Design the rotating shaft of a milling spindle: 12,000 rpm, 18 N m, 1,217 N sideways at the nose, 400 a year. Positions in mm behind the nose face.

- BT40 holder: 7:24, 44.45 at the face; two keys 15.9 wide, M6 screws on circle 65.
- Fixed ring round the nose: bore 83.6 from 20 to 40.6, then 76.3 to 43. Cutting fluid splashes here.
- Bearings and spacers: bore 65, 44 to 120; bore 60, 262 to 328. Each set is followed by a 16 wide nut, M65 × 1.5 and M60 × 1.5.
- Gripper, 24.9 across, enters through the socket. It needs 31 to open, up to 85, and 25 to close, from 88.5.
- Disc springs 35.5 on a 6 mm seat that stands at 142; they enter from the tail.
- Cross pin 16 at 384, moving 6.5 forward; sliding ring, bore 58.
- Collar, bore 54, 440 to 460, with the balancing screws for the tail; hub, bore 50, from 502; plug M39 × 1.5 in the tail.
- Release pulls 17.3 kN between spring seat and plug.
- It must be balanced.

The socket and journals must be hard and the body tough, so the shaft is 20MnCr5, turned, case-hardened where parts seat or slide, and ground. Threads stay soft.

Outside, the diameters step down from nose to tail: 83, 76, 65, 63, 60, 58, 54, 53, 50 mm. Every ring can then be fitted from the tail. Inside, the 36 mm spring bore is open to the tail, so it can be gun-drilled.

Behind the socket's 25.3 mm throat a cone of about 30° to the axis leads to the 31 mm chamber. It closes the gripper when that is drawn out.

The pin slots are 16.2 mm wide and 23.7 mm long, about 1 mm more than the travel needs. The release pull meets its smallest section at the tail thread: 17,300 N / 769 mm² = 22 MPa.

One slot, 5 mm deep across the nose, seats both keys. Three grooves round the nose fling fluid off, and ten M6 holes in its face take balancing screws.

The model, in CadQuery:

```python
"""Shaft."""

import math

import cadquery as cq

SHRINK = 0.03
SLIP = 0.02
RUN = 0.05
EDGE = 0.5
M6 = (6, 1)
GAUGE_D = 44.45
TAPER = 7 / 24
KEY_W = 15.9
KEY_SUNK = 5
KEY_CIRCLE, KEY_ANGLES = 65, (122.5, 302.5)
OVERTRAVEL = 1.5
RELEASE = 5
STROKE = OVERTRAVEL + RELEASE
FRONT_BORE = 65
REAR_BORE = 60
BEARING_W = 18
FRONT_Z, REAR_Z, FRONT_SPACER_L, REAR_SPACER_L = 44, 272, 20, 10
FRONT_ABUTMENT = 76
NUT_W = 16
RELIEF_W = 4.15
FRONT_JOURNAL = FRONT_BORE + 0.003
REAR_JOURNAL = REAR_BORE + 0.003
FRONT_STEP, REAR_STEP = BEARING_W + FRONT_SPACER_L, BEARING_W + REAR_SPACER_L
FRONT_NUT_Z, REAR_NUT_Z, REAR_SHOULDER_Z = FRONT_Z + 2 * FRONT_STEP, REAR_Z + 2 * REAR_STEP, REAR_Z - REAR_SPACER_L
NOSE_D, NOSE_L, SHAFT_L = 83, 40, 535
FLINGER_D, FLINGER_W, FLINGERS_Z = 80, 2.5, (10.5, 15, 19.5)
BALANCE_CIRCLE, BALANCE_DEPTH, KEY_THREAD_L = 70, 10, 16
BALANCE_ANGLES = [key + a for key in KEY_ANGLES for a in range(30, 180, 30)]
WAIST_D, SLIDE_D, TAIL_Z, WEB_D, WEB_L, TAIL_D, TAIL_SEAT_Z = 63, 58, 440, 54, 20, 50, 500
TAPER_L, CHAMBER_D, GRIP_BORE, RAMP_Z = 65.6, 31, 25, 88.5  # the socket's throat is 25.3, and the gripper passes it
LEAD_L = 5  # a cone behind the throat closes the fingers as the gripper is drawn out
SPRING_BORE, SEAT_Z = 36, 142
PLUG_THREAD, PLUG_THREAD_L = (39, 1.5), 17
PIN_D = 16
PIN_Z = 384
SLOT_W = 16.2
SLOT_SPARE = 1
SLOT_L = SLOT_W + STROKE + SLOT_SPARE
SLOT_Z = PIN_Z + PIN_D / 2 - SLOT_L / 2
SHAFT_THREADS = [(d, z - 2, z + NUT_W + 2) for d, z in ((FRONT_BORE, FRONT_NUT_Z), (REAR_BORE, REAR_NUT_Z))]
FRONT_THREAD, REAR_THREAD = SHAFT_THREADS
SHAFT = ([(NOSE_D, 0, 1), (NOSE_D, NOSE_L, EDGE), (FRONT_ABUTMENT, NOSE_L), (FRONT_ABUTMENT, FRONT_Z, EDGE),
          (FRONT_JOURNAL, FRONT_Z), (FRONT_JOURNAL, FRONT_THREAD[1] - RELIEF_W), (WAIST_D, FRONT_THREAD[1] - RELIEF_W),
          (WAIST_D, FRONT_THREAD[1]), (FRONT_BORE, FRONT_THREAD[1], 0.9), (FRONT_BORE, FRONT_THREAD[2], 0.9), (WAIST_D, FRONT_THREAD[2]),
          (WAIST_D, REAR_SHOULDER_Z, 0.2), (REAR_JOURNAL, REAR_SHOULDER_Z), (REAR_JOURNAL, REAR_THREAD[1] - RELIEF_W), (SLIDE_D, REAR_THREAD[1] - RELIEF_W),
          (SLIDE_D, REAR_THREAD[1]), (REAR_BORE, REAR_THREAD[1], 0.9), (REAR_BORE, REAR_THREAD[2], 0.8), (SLIDE_D - RUN, REAR_THREAD[2]),
          (SLIDE_D - RUN, TAIL_Z, 0.2), (WEB_D + SHRINK, TAIL_Z), (WEB_D + SHRINK, TAIL_Z + WEB_L), (WEB_D - 1, TAIL_Z + WEB_L + 2), (WEB_D - 1, TAIL_SEAT_Z, EDGE),
          (TAIL_D + SHRINK, TAIL_SEAT_Z), (TAIL_D + SHRINK, SHAFT_L, 1)],
         [(GAUGE_D, 0, EDGE), (GAUGE_D - TAPER * TAPER_L, TAPER_L), (CHAMBER_D, TAPER_L + LEAD_L), (CHAMBER_D, RAMP_Z - (CHAMBER_D - GRIP_BORE) / 2),
          (GRIP_BORE, RAMP_Z), (GRIP_BORE, SEAT_Z), (SPRING_BORE, SEAT_Z), (SPRING_BORE, SHAFT_L - PLUG_THREAD_L - 3),
          (PLUG_THREAD[0], SHAFT_L - PLUG_THREAD_L), (PLUG_THREAD[0], SHAFT_L, EDGE)])


def around(circle, angles):
    """Places on a circle."""
    return [(circle / 2 * math.cos(math.radians(angle)), circle / 2 * math.sin(math.radians(angle))) for angle in angles]


def section(outside, inside):
    """Half the section of a turned piece; a corner's third number is its chamfer."""
    corners = outside + inside[::-1]
    points = []
    for i, (d, z, *size) in enumerate(corners):
        corner = cq.Vector(d / 2, z)
        if not size:
            points.append(corner)
            continue
        for near_d, near_z, *_ in (corners[i - 1], corners[(i + 1) % len(corners)]):
            points.append(corner + (cq.Vector(near_d / 2, near_z) - corner).normalized() * size[0])
    return cq.Workplane("XZ").polyline(points).close()


def groove(face_d, floor_d, width, z):
    return cq.Workplane("XY", origin=(0, 0, z)).circle(face_d / 2).circle(floor_d / 2).extrude(width)


def core(thread):
    return round(thread[0] - thread[1], 1)


def tapped_holes(thread, depth, places, z, run_out=3):
    """Countersunk holes that run from z to the rear."""
    d, pitch = thread
    end = depth + run_out * pitch
    hole = (
        cq.Workplane("XZ")
        .polyline([(0, 0), (d / 2 + EDGE, 0), (d / 2, EDGE), (d / 2, depth),
                   (core(thread) / 2, depth), (core(thread) / 2, end), (0, end)])
        .close()
        .revolve(360, (0, 0, 0), (0, 1, 0))
        .val()
    )
    return cq.Workplane("XY", origin=(0, 0, z)).pushPoints(places).eachpoint(lambda loc: hole.moved(loc), True)


shaft = section(*SHAFT).revolve(360, (0, 0, 0), (0, 1, 0))
for z in FLINGERS_Z:
    shaft = shaft.cut(groove(NOSE_D, FLINGER_D, FLINGER_W, z))
shaft = shaft.cut(
    cq.Workplane("XY").box(2 * NOSE_D, KEY_W + SLIP, 2 * KEY_SUNK).rotate((0, 0, 0), (0, 0, 1), KEY_ANGLES[0])
)
shaft = shaft.cut(tapped_holes(M6, KEY_THREAD_L, around(KEY_CIRCLE, KEY_ANGLES), KEY_SUNK))
shaft = shaft.cut(tapped_holes(M6, BALANCE_DEPTH, around(BALANCE_CIRCLE, BALANCE_ANGLES), 0))

# slots for the cross pin
shaft = shaft.cut(
    cq.Workplane("YZ", origin=(0, 0, SLOT_Z)).slot2D(SLOT_L, SLOT_W, 90).extrude(SLIDE_D, both=True)
)

result = shaft
```
